- The piece bolts a 48 kg servo motor to its machine and carries the front bearing. Positions are measured back from the machine face, on the shaft axis.
- Machine: pilot 130 j6, 4 mm high; four M12 screws in 14 mm holes on a 215 mm circle, at 45 degrees.
- Motor housing: its front face lies 17 mm back, with a bore 170 mm in diameter and 8.5 mm deep, and M8 threads at (±57, ±78). The joint must be watertight, and nothing but the pilot may stand proud of the machine face.
- Bearing: 80 mm outside, 18 mm wide, front face 15 mm back, with a 0.5 mm shim before it.
- Shaft seal: 55 mm outside, 7 mm wide, front face 2 mm back.
- Brake: seats 35 mm back, six M5 screws on a 116 mm circle; its 79.9 mm spigot reaches forward to the bearing's outer ring.
- Loads: 1,870 N on the bearing, 75 N m between housing and machine.
- Quantity: 3,000 a year.

Pockets, bosses and ribs come free in a die, and 3,000 a year pays for one. The flange is cast in A380 with 0.6 mm of stock on the seats, which are then turned from both sides.

The plate is 192 mm square and 17 mm thick, enough to surround the four bolt holes in its corners. Pockets 11 mm deep in the machine face leave a 6 mm floor. The M8 heads sit in them, 1.4 mm below the face with their washers.

A hub runs back to 35 mm. Its 80 mm bore ends in a shoulder at 14.5 mm, which leaves room for the shim, and the brake's spigot closes it from behind. Six bosses around the hub, each tied to it by a rib, take the brake's M5 screws. The seal's bore is turned from the front.

The rear spigot measures 169.9 x 8 mm. Its groove is 4 mm wide and leaves 2.4 mm to the housing's bore, which squeezes a 3 mm O-ring by 20%.

The model, in CadQuery:

```python
"""Front flange."""

import math
import cadquery as cq

HALF = 96                       # half the flange, and the height of the shaft
FLANGE_T = 17
STOCK = 0.6                     # machining stock on the die castings
CORED_LEAD = 9                  # depth of the cast leads for tapped holes
LEAD_IN = 0.5
PLAY = 0.05                     # a side, off each spigot
PITCH = {2.5: 0.45, 3: 0.5, 4: 0.7, 5: 0.8, 8: 1.25, 10: 1.5}
TAP_DRILL = {2.5: 2.05, 3: 2.5, 4: 3.3, 5: 4.2, 8: 6.8, 10: 8.5}
CLEARANCE = {2.5: 2.9, 3: 3.4, 4: 4.5, 5: 5.5, 8: 9}
TIE_POINTS = [(u * 57, v * 78) for u, v in ((1, 1), (-1, 1), (-1, -1), (1, -1))]
REGISTER_R = 85
SPIGOT_L = 8
CORNER_CLIP = 19.5
PILOT_R, PILOT_H = 65, 4
MOUNT_R, MOUNT_D = 107.5, 14
POCKET_DEPTH, POCKET_WALL = 11, 4
POCKET_RING, BOSS_CIRCLE_R = (66.5, 84.5), 82.5
SEAL, SEAL_X = (38, 55, 7), -2  # DIN 3760 lip seal
FRONT_BEARING, FRONT_BEARING_X = (40, 80, 18), -15  # 6208
SHIM_T = 0.5                    # chosen at assembly so that both rings of that bearing are clamped
BRAKE_X, BRAKE_SCREW_R, BRAKE_SCREWS, BRAKE_THREAD = -35, 58, 6, 12.5
O_RING_GROOVE = {3: (2.4, 4), 2: (1.6, 2.65)}  # cord: depth, width, for 20% squeeze


def spigot(radius, face, end, reach):
    """The turned outline of a spigot."""
    way = math.copysign(1, face - end)
    return [(radius - PLAY - 0.8, end), (radius - PLAY, end + way * 0.8), (radius - PLAY, face), (reach, face)]


def bore(radius, mouth, floor, inner, lead=(LEAD_IN, LEAD_IN)):
    """The turned outline of a bore with its lead-in."""
    way = math.copysign(1, floor - mouth)
    return [(radius + lead[0], mouth), (radius, mouth + way * lead[1]), (radius, floor), (inner, floor)]


FLANGE_PILOT = [(PILOT_R - 0.8, PILOT_H), (PILOT_R - 0.005, PILOT_H - 0.8), (PILOT_R - 0.005, 0), (124, 0)]
FLANGE_SPIGOT = spigot(REGISTER_R, -FLANGE_T, -FLANGE_T - SPIGOT_L, 124)
FLANGE_SEAL_BORE = bore(SEAL[1] / 2, SEAL_X, SEAL_X - SEAL[2], SEAL[1] / 2 - 1) + [(SEAL[1] / 2 - 1, -12.5)]
FLANGE_SEAT = bore(FRONT_BEARING[1] / 2, BRAKE_X, FRONT_BEARING_X + SHIM_T, 33.5)


def polar(radius, angle):
    return radius * math.cos(math.radians(angle)), radius * math.sin(math.radians(angle))


def rounding(before, corner, after):
    """Start, middle and end of the arc that rounds a corner; the bare corner if it has no radius."""
    tip = cq.Vector(*corner[:2])
    if len(corner) == 2:
        return [tip]
    back, on = ((cq.Vector(*p[:2]) - tip).normalized() for p in (before, after))
    half, radius = back.getAngle(on) / 2, corner[2]
    return [tip + back * (radius / math.tan(half)),
            tip + (back + on).normalized() * (radius / math.sin(half) - radius),
            tip + on * (radius / math.tan(half))]


def outline(corners, plane="XZ", origin=(0, 0, 0)):
    """A closed wire through (u, v) corners; a third number rounds that corner."""
    bends = [rounding(corners[k - 1], corner, corners[(k + 1) % len(corners)]) for k, corner in enumerate(corners)]
    path = cq.Workplane(plane, origin=origin).moveTo(bends[0][-1].x, bends[0][-1].y)
    for bend in bends[1:]:
        path = path.lineTo(bend[0].x, bend[0].y)
        if len(bend) == 3:
            path = path.threePointArc((bend[1].x, bend[1].y), (bend[2].x, bend[2].y))
    if len(bends[0]) == 3:
        start, middle, end = bends[0]
        path = path.lineTo(start.x, start.y).threePointArc((middle.x, middle.y), (end.x, end.y))
    return path.close()


def turned(corners):
    """The outline revolved about Z."""
    return outline(corners).revolve(360, (0, 0, 0), (0, 1, 0))


def above(path, z):
    """All that lies between a turned outline and the level z: what the tool takes away."""
    return turned(path + [(path[-1][0], z), (path[0][0], z)])


def band(inner, outer, z0, z1):
    """A plain ring."""
    return turned([(inner, z0), (outer, z0), (outer, z1), (inner, z1)])


def seal_groove(radius, middle, cord):
    depth, width = O_RING_GROOVE[cord]
    return band(radius - depth, radius + 1, middle - width / 2, middle + width / 2)


def around(body, count):
    """Copies of a body, evenly spaced about Z."""
    return cq.Workplane("XY").newObject(
        [body.rotate((0, 0, 0), (0, 0, 1), 360 * k / count).val() for k in range(count)])


def drill_depth(d, thread):
    return thread + 2.5 * PITCH[d]


def tapped_hole(d, thread):
    """A blind tapped hole along -Z with its drill point."""
    core, depth = TAP_DRILL[d] / 2, drill_depth(d, thread)
    return turned([(0, 1), (d / 2, 1), (d / 2, -thread), (core, -thread), (core, -depth),
                   (0, -depth - core * math.tan(math.radians(20)))])


def flange_pockets():
    """The cored pockets of the mounting face."""
    inner, outer = POCKET_RING
    edge, rib = HALF - POCKET_WALL, POCKET_WALL / 2
    depth = POCKET_DEPTH + STOCK
    sector = (
        cq.Sketch()
        .circle(outer)
        .rect(2 * (22 - POCKET_WALL), 2 * edge)
        .circle(inner, mode="s")
        .polygon([(HALF, HALF + rib * math.sqrt(2)), (rib, HALF), (rib, rib + rib * math.sqrt(2)),
                  (HALF, HALF + rib * math.sqrt(2))], mode="i")
        .push([polar(BOSS_CIRCLE_R, 45)])
        .circle(8.4, mode="s")
        .reset()
        .clean()
        .vertices()
        .fillet(1.5)
        .reset()
    )
    corner = outline([(22, edge, 1.5), (77.5, edge, 1.5), (77.5, 86.6, 1.5), (70.5, 86, 8), (65.5, 80, 8), (67.2, 69.8, 1.5), (55, 66.5, 7),
                      (43, 78.5, 20), (22, 86, 1.5)], "XY", (0, 0, STOCK)).extrude(-depth, taper=2.5)
    side = (
        cq.Workplane("XY", origin=(0, 0, STOCK))
        .placeSketch(sector)
        .extrude(-depth, taper=2.5)
        .union(corner)
    )
    return around(side.union(side.mirror("YZ")), 4)


def flange_casting():
    """Origin on the mounting face."""
    rear, hub_end, seat = -FLANGE_T - STOCK, BRAKE_X - STOCK, FRONT_BEARING_X + SHIM_T - STOCK
    clip = HALF - CORNER_CLIP
    casting = (
        outline([(HALF, -clip, 4), (HALF, clip, 4), (clip, HALF, 4), (-clip, HALF, 4),
                 (-HALF, clip, 4), (-HALF, -clip, 4), (-clip, -HALF, 4), (clip, -HALF, 4)], "XY", (0, 0, rear))
        .extrude(STOCK - rear, taper=1)
        .faces("<Z").workplane()
        .hole(2 * (PILOT_R - 1))
    )
    casting = casting.union(turned(
        [(26.6, SEAL_X), (33, SEAL_X, 1), (34, -7.6, 1.5), (61, -7.6, 2), (62.2, PILOT_H, 1), (PILOT_R + 0.5, PILOT_H),
         (PILOT_R + 0.8, 0), (PILOT_R + 0.8, rear), (62.5, rear, 1), (61.5, -12, 2), (45.4, -12, 2), (44.6, hub_end),
         (39.6, hub_end), (38.9, seat, 0.8), (34.4, seat), (34, -11.5, 1), (26, -11.5)]))
    casting = casting.union(turned(
        [(76.5, rear + 1), (76.5, rear), (78.5, rear, 1.5), (79, -FLANGE_T - SPIGOT_L, 1), (REGISTER_R + 0.5, -FLANGE_T - SPIGOT_L),
         (REGISTER_R + 0.8, rear), (REGISTER_R + 0.8, rear + 1)]))

    boss = (  # for the brake
        cq.Sketch()
        .push([((BRAKE_SCREW_R + 43) / 2, 0)])
        .rect(BRAKE_SCREW_R - 43, 3.6)
        .reset()
        .push([(BRAKE_SCREW_R, 0)])
        .circle(5.2)
        .reset()
        .clean()
        .vertices(cq.selectors.BoxSelector((0, -5, -1), (BRAKE_SCREW_R, 5, 1)))
        .fillet(1.2)
        .reset()
    )
    bosses = cq.Workplane("XY", origin=(0, 0, -11.5)).placeSketch(boss).extrude(hub_end + 11.5, taper=1.2)
    casting = casting.union(around(bosses, BRAKE_SCREWS))

    rib = cq.Sketch().rect(21, 3.6).vertices().fillet(1.2).reset()
    ribs = cq.Workplane("XY", origin=(71, 0, rear + 1)).placeSketch(rib).extrude(-6, taper=3)
    casting = casting.union(around(ribs, BRAKE_SCREWS))

    casting = casting.cut(flange_pockets())
    face = cq.Workplane("XY", origin=(0, 0, STOCK))
    casting = casting.cut(
        face.polarArray(BOSS_CIRCLE_R, 45, 360, 4).circle(5).extrude(-POCKET_DEPTH - STOCK, taper=2.5))
    casting = casting.cut(
        cq.Workplane("XY", origin=(0, 0, STOCK))
        .polarArray(MOUNT_R, 45, 360, 4)
        .circle(MOUNT_D / 2 - 0.3)
        .extrude(rear - STOCK, taper=2))
    return casting.cut(
        cq.Workplane("XY", origin=(0, 0, hub_end))
        .polarArray(BRAKE_SCREW_R, 0, 360, BRAKE_SCREWS)
        .circle(2)
        .extrude(CORED_LEAD, taper=3))


flange = (
    flange_casting()
    .cut(above(FLANGE_PILOT, PILOT_H + 1))
    .cut(above(FLANGE_SEAL_BORE + [(0, FLANGE_SEAL_BORE[-1][1])], 1))
    .cut(above(FLANGE_SPIGOT, BRAKE_X))
    .cut(seal_groove(REGISTER_R, -FLANGE_T - SPIGOT_L / 2, 3))
    .cut(band(0, PILOT_R, BRAKE_X, BRAKE_X - 1))
    .cut(above(FLANGE_SEAT, BRAKE_X - 1))
)
flange = (
    flange.copyWorkplane(cq.Workplane("XY", origin=(0, 0, PILOT_H)))
    .polarArray(MOUNT_R, 45, 360, 4)
    .hole(MOUNT_D)
)
flange = (
    flange.copyWorkplane(cq.Workplane("XY", origin=(0, 0, PILOT_H)))
    .pushPoints(TIE_POINTS)
    .hole(CLEARANCE[8])
)
brake_hole = tapped_hole(5, BRAKE_THREAD).val()
flange = flange.cut(
    cq.Workplane(cq.Plane(origin=(0, 0, BRAKE_X), xDir=(-1, 0, 0), normal=(0, 0, -1)))
    .polarArray(BRAKE_SCREW_R, 0, 360, BRAKE_SCREWS)
    .eachpoint(lambda loc: brake_hole.moved(loc), True)
)

result = flange
```
